- Joins the two track beams of a crawler base near the front, and carries two feet of the machine on top.
- Datum: ground, the machine's centre plane, and this part's rear face.
- Track beams: inner walls at ±725 mm, flat roofs at 478 mm height, outer corner radius 24 mm.
- Feet: on 20 mm pads at ±577 mm, with the pads' undersides at 547 mm. Each foot brings 24.5 kN. The tracks' middles are at ±890 mm.
- Three rectangular tubes, 180 × 100 mm, pass through fore and aft at 0 and ±420 mm, centred 428 mm high.
- A separate 6 mm plate closes the front, flush at 180 mm.
- Cover plates sloping at 30° close the ends, from ±662 mm down to the roofs.
- Twist between the track beams: up to 37 kN m on this part.
- Rain and wash water get in. 200 a year.

Twist governs here. With its front plate on, a box 242 mm high and 180 deep in 6 mm steel encloses 174 × 236 mm. Then 37 kN m gives about 75 MPa of shear. The feet add little: 24.5 kN × 313 mm bends the plain box to 22 MPa.

I make it as a channel, laser cut from S355 and bent twice to a 12 mm inside radius. It stays open at the front, so that it can be bent. The front plate then closes the box, and the tubes slide in through the windows of both walls and are welded there.

The lower flange stops at the track beams' walls. The rear wall runs on over their roofs to ±771 mm, cut round their corners and sloped at 30° for the end covers, so the joint has weld on both wall and roof.

The windows are 183 × 102 mm. Each tube rests on its sill, with 1.5 mm at either side and 2 mm above for fit-up. Two 10 mm holes in the lower flange let water out.

CAD program (CadQuery, mm):

```python
"""Front crossbeam."""

from math import degrees, radians, sqrt, tan
import cadquery as cq

GAUGE = 1780
TRACK_X = GAUGE / 2
BEAM_W = 330
BEAM_T = 6
BEAM_R = 18
BEAM_TOP = 478
BEAM_X = TRACK_X - BEAM_W / 2
CROSS_D = 180
CROSS_T = 6
CROSS_R = 12
CROSS_FOOT = 305
CROSS_TOP = 547
CROSS_END = 662
CAP_SLOPE = 30
FIT_UP, CROSS_DRAIN_D, CROSS_DRAIN_X = 1, 10, 680  # gap at a weld between bent or rolled pieces; drains in the lower flange
LINER_W = 180
LINER_H = 100
LINER_R = 20
WINDOW_Z = 428
WINDOWS = ((-505, 505), (-420, 0, 420))


def channel(length, width, height, t, r):
    """A bent U along x that opens toward +y, with its back on y = 0 and its foot on z = 0."""
    inside = (
        cq.Workplane("XY")
        .box(length, height, width - 2 * t, centered=(True, False, False))
        .translate((0, t, t))
        .faces("<Y")
        .edges("|X")
        .fillet(r)
    )
    return (
        cq.Workplane("XY")
        .box(length, height, width, centered=(True, False, False))
        .faces("<Y")
        .edges("|X")
        .fillet(r + t)
        .cut(inside)
    )


CROSS_H = CROSS_TOP - CROSS_FOOT
EAR_TOP = CROSS_TOP - CROSS_T
EAR_END = CROSS_END + (EAR_TOP - BEAM_TOP) / tan(radians(CAP_SLOPE))
EAR_MITRE = degrees(CROSS_R / (CROSS_R + CROSS_T))  # how far the slope runs on into the top bend


def ear_x(z):
    return CROSS_END + (EAR_TOP - z) / tan(radians(CAP_SLOPE))


def crossbeam_wall(windows, foot, top):
    """A crossbeam's upright wall, with the ears that lie over the side beams; each liner lies on its window's sill."""
    r = BEAM_R + BEAM_T
    openings = (
        cq.Workplane("XZ")
        .pushPoints([(x, WINDOW_Z + FIT_UP) for x in windows])
        .rect(LINER_W + 3 * FIT_UP, LINER_H + 2 * FIT_UP)
        .extrude(-CROSS_T)
        .edges("|Y")
        .fillet(LINER_R)
    )
    return (
        cq.Workplane("XZ")
        .moveTo(0, foot)
        .lineTo(BEAM_X, foot)
        .lineTo(BEAM_X, BEAM_TOP - r)
        .threePointArc(
            (BEAM_X + r - r / sqrt(2), BEAM_TOP - r + r / sqrt(2)),
            (BEAM_X + r, BEAM_TOP),
        )
        .lineTo(EAR_END, BEAM_TOP)
        .lineTo(ear_x(top), top)
        .lineTo(0, top)
        .close()
        .extrude(-CROSS_T)
        .mirror("YZ", union=True)
        .cut(openings)
    )


windows = WINDOWS[1]

edge, top = CROSS_T + CROSS_R, CROSS_TOP - CROSS_T - CROSS_R

# what is cut from the top flange and its bend
sections = [
    cq.Workplane("YZ", origin=(CROSS_END + (ear_x(top) - CROSS_END) * k / 3, edge, top))
    .transformed(rotate=(0, 0, EAR_MITRE * (k / 3 - 1)))
    .center(-edge, edge)
    .rect(2 * edge, 2 * edge)
    .val()
    for k in range(4)
]
end = cq.Workplane(obj=cq.Solid.makeLoft(sections))
for x, y in ((CROSS_END, edge), (ear_x(top), -edge)):
    end = end.union(
        cq.Workplane("XY")
        .box(CROSS_D, 2 * CROSS_D, 3 * edge, centered=False)
        .translate((x, y, top))
    )

back = (
    cq.Workplane("XY")
    .box(2 * EAR_END, 2 * CROSS_T, CROSS_H - 2 * edge, centered=(True, True, False))
    .translate((0, 0, CROSS_FOOT + edge))
)
drains = (
    cq.Workplane("XY", origin=(0, 0, CROSS_FOOT))
    .pushPoints([(s * CROSS_DRAIN_X, CROSS_D / 2) for s in (-1, 1)])
    .circle(CROSS_DRAIN_D / 2)
    .extrude(CROSS_T)
)

beam = (
    channel(2 * BEAM_X, CROSS_H, CROSS_D, CROSS_T, CROSS_R)
    .translate((0, 0, CROSS_FOOT))
    .cut(end)
    .cut(end.mirror("YZ"))
    .cut(back)
    .union(crossbeam_wall(windows, CROSS_FOOT + edge, top))
    .cut(drains)
)

result = beam
```
